This piece joins the lower hip bearing of a robot leg to the leg's upright plate.
- Origin on the vertical hip axis. The plate's back face is 11.5 mm in front of it; a seat up to 2 mm deep may be cut there.
- An M3 screw comes up on the hip axis, clamping a 5 mm nylon bush against the block. It is undone at every repair.
- Height available: 6.5 mm, between a servo above and a deck below that turns relative to the block. They mustn't rub.
- Load at the bearing: 15 N along the plate.
- The hip axis must line up with a servo shaft above, so the distance from the plate has to come out right without adjustment.
- Quantity: 1,800 a year.

A thread on the hip axis, a fixed distance from the plate, is all that's needed, so a small flat block will do. It is routed from 6 mm PVC sheet, which leaves 0.5 mm between it and the deck.

A tenon 14 mm wide reaches 13.5 mm forward of the axis and bottoms in a 2 mm seat, where it is cemented. Its length and the seat's depth set the axis, with nothing to adjust. The 15 N load at 11.5 mm from the plate bends the tenon with 173 N mm; over 196 mm³ that is 0.9 MPa.

Behind the tenon the block widens to 19 mm, leaving 7.5 mm of PVC each side of the 4 mm hole. The hole takes a threaded brass insert, since a thread cut in PVC would wear out with repeated repairs. Its mouth is chamfered to start the insert straight.

The model, in build123d:

```python
"""Pivot block. Its tenon bottoms in the plate's seat, which sets the insert in line with the servo shaft above.

Drawn upside down: z = 0 is the face under the servo, and z points down to the deck. The plate lies toward -y.
"""

from build123d import *

SHEET = 6
LEAD_IN = 0.3  # chamfer at the mouth of the insert's hole, and radius of the tenon's front corners
INSERT_HOLE = 4
HOUSING = 2
SERVO_W = 20
TAPE_GAP = 1.5
BLOCK_L, BLOCK_REAR, TENON, TENON_NECK = 19, 9, 14, 1.5  # pivot block under the lift servo
EAR_R = 6
PLATE_BACK = -SERVO_W / 2 - TAPE_GAP


def outline(corners):
    """A sketch through corners (x, y, radius)."""
    with BuildSketch() as sketch:
        with BuildLine():
            Polyline([corner[:2] for corner in corners], close=True)
        make_face()
        for x, y, radius in corners:
            if radius:
                fillet(sketch.vertices().sort_by_distance((x, y, 0))[0], radius)
    return sketch.sketch


def both_sides(half):
    return outline(half + [(-x, y, radius) for x, y, radius in reversed(half)])


neck = PLATE_BACK + TENON_NECK
side = [(TENON / 2, PLATE_BACK - HOUSING, LEAD_IN), (TENON / 2, neck, 2), (BLOCK_L / 2, neck + (BLOCK_L - TENON) / 2, 2), (BLOCK_L / 2, BLOCK_REAR, EAR_R)]
with BuildPart() as block:
    extrude(both_sides(side), SHEET, dir=(0, 0, 1))
    with Locations((0, 0, SHEET)):
        CounterSinkHole(INSERT_HOLE / 2, INSERT_HOLE / 2 + LEAD_IN, counter_sink_angle=90)

result = block.part
```
